Lower body of a robot's charging dock, which stands on the floor against a wall. Datum: middle of the front face at floor level, x toward the wall, z up.

- Four stick-on feet, 12 mm across and 1.5 high, at x 10 and 70, y ±86.
- A flat back plate 204 mm wide closes it at x 78.5, with M3 screws at y ±80, z 11.
- A lid of the same width, already folded, is welded on from z 131 up.
- Infrared beams leave between z 114 and 131, through the front and the first 59 mm of both sides.
- Two insulating bars lie on the front at z 55 and 86. Each takes M3 screws at y ±30 and has live M3 studs with nuts, 6.4 mm over corners, at y ±55.
- A charging jack with an 8 mm bush goes in the side at y +102, at x 50, z 35.

The robot can push on the bars with 35 N; the wall backs the dock up. 600 a year, indoors.

Front, floor and two sides fold from one blank, so there is only the lid to weld. I use 1.5 mm DC01: it folds tightly, welds to the lid and takes paint. At 600 a year, laser and press brake need no tooling.

The floor ends in an upturned lip 14 mm high at the back. It has two 4.2 mm holes for clinch nuts, so the back plate screws on from outside.

For the beams, the front and the first 59 mm of each side stop at z 114. Behind that, each side runs on up to z 131 as a pillar 19.5 mm wide, and these two pillars carry the lid.

The live studs get 12 mm holes. A nut 6.4 mm over its corners then has 2.8 mm of air to the steel all round. The bars' fixing screws have plain 3.4 mm holes, and the jack an 8.2 mm one.

The floor laps under the sides, and the corner seams stay open by 0.2 mm, which lets the flanges fold without touching.

CAD program (build123d, mm):

```python
"""Dock shell. Front, sides and floor, up to the lid; x = 0 is its front face."""

from build123d import *

m3_clear = 3.4
clinch_hole = 4.2
shell_gap = 0.2
shell_relief = 1.2
jack_hole = 8.2
contact_zs = (55, 86)
dock_depth = 80
dock_w = 204
dock_h = 145
dock_foot = 1.5
dock_t, dock_r = 1.5, 1.2  # stiff enough for the tumbler to break its cut edges
back_x = dock_depth - dock_t
band_zs = (114, 131)
band_depth = 59
lip_h, lip_hole, lip_ys = 14, 9.5, (-80, 80)  # return flanges for the back
stud_y = 55
stud_hole = 12
insulator_screw_y = 30
inlet_x, inlet_z = 50, 35  # in the right side, clear of the wall
BASE = (Align.CENTER, Align.CENTER, Align.MIN)
AFT = (1, 0, 0)
RIGHT = (0, 1, 0)


def outline(corners):
    """A face through corners (x, y) or (x, y, radius)."""
    with BuildSketch() as face:
        area = sum(a[0] * b[1] - a[1] * b[0] for a, b in zip(corners, corners[1:] + corners[:1]))
        Polygon(*[c[:2] for c in (corners if area > 0 else corners[::-1])], align=None)
        for x, y, *radius in corners:
            if radius and radius[0]:
                fillet(face.vertices().sort_by_distance((x, y, 0))[0], radius[0])
    return face.sketch


def folded(line, t, r):
    """The section of sheet bent at right angles: line is one face of it, and the metal lies to its left."""
    ways = [(Vector(b) - Vector(a)).normalized() for a, b in zip(line, line[1:])]
    lefts = [Vector(-w.Y, w.X) * t for w in ways]
    near, far = [line[0]], [tuple(Vector(line[0]) + lefts[0])[:2]]
    for k, corner in enumerate(line[1:-1]):
        turns_left = ways[k].cross(ways[k + 1]).Z > 0
        near.append((*corner, r + t if turns_left else r))
        far.append((*tuple(Vector(corner) + lefts[k] + lefts[k + 1])[:2], r if turns_left else r + t))
    return outline([*near, line[-1], tuple(Vector(line[-1]) + lefts[-1])[:2], *far[::-1]])


def facing(point, way):
    """The place at point whose z axis points that way."""
    return Plane(origin=point, z_dir=way).location


lip_spots = [(y, z) for z in (dock_foot + lip_hole, dock_h - lip_hole) for y in lip_ys]


def tray(width, z0, z1, depth, t, r, lip=0):
    """A panel in the plane x = 0 with four flanges toward +x. Top and bottom lap over the sides, and may end in lips."""
    bend = r + t
    with BuildPart() as shell:
        with BuildSketch(Plane.XY.offset(z0 + bend)):
            add(folded([(depth, width / 2), (0, width / 2), (0, -width / 2), (depth, -width / 2)], t, r))
        extrude(amount=z1 - z0 - 2 * bend)
        with BuildSketch(Plane.XZ):
            ends = [[(depth, z1 - lip)], [(depth, z0 + lip)]] if lip else [[], []]
            add(folded([*ends[0], (depth, z1), (0, z1), (0, z0), (depth, z0), *ends[1]], t, r))
        extrude(amount=width / 2 - bend, both=True)
        start, stop = bend + shell_relief, depth - bend - shell_relief if lip else depth
        with Locations(*[((start + stop) / 2, 0, z) for z in (z0 + t / 2, z1 - t / 2)]):
            Box(stop - start, width, t)
        with Locations(*[((start + depth) / 2, side * (width - t) / 2, (z0 + z1) / 2) for side in (-1, 1)]):
            Box(depth - start, t, z1 - z0 - 2 * (t + shell_gap))
    return shell.part


dock_panel_holes = [(d, side * y, z) for z in contact_zs for d, y in ((stud_hole, stud_y), (m3_clear, insulator_screw_y)) for side in (-1, 1)]

with BuildPart() as shell:
    add(tray(dock_w, dock_foot, dock_h, back_x, dock_t, dock_r, lip_h))
    split(bisect_by=Plane.XY.offset(band_zs[1]), keep=Keep.BOTTOM)
    with Locations((0, 0, band_zs[0])):
        Box(2 * band_depth, dock_w, band_zs[1] - band_zs[0], align=BASE, mode=Mode.SUBTRACT)
    with BuildSketch(Plane.YZ):
        for d, y, z in dock_panel_holes:
            with Locations((y, z)):
                Circle(d / 2)
    extrude(amount=dock_t, mode=Mode.SUBTRACT)
    with Locations(*[facing((back_x, y, z), AFT) for y, z in lip_spots[:2]]):
        Hole(clinch_hole / 2, dock_t)
    with Locations(facing((inlet_x, dock_w / 2, inlet_z), RIGHT)):
        Hole(jack_hole / 2, dock_t)

result = shell.part
```
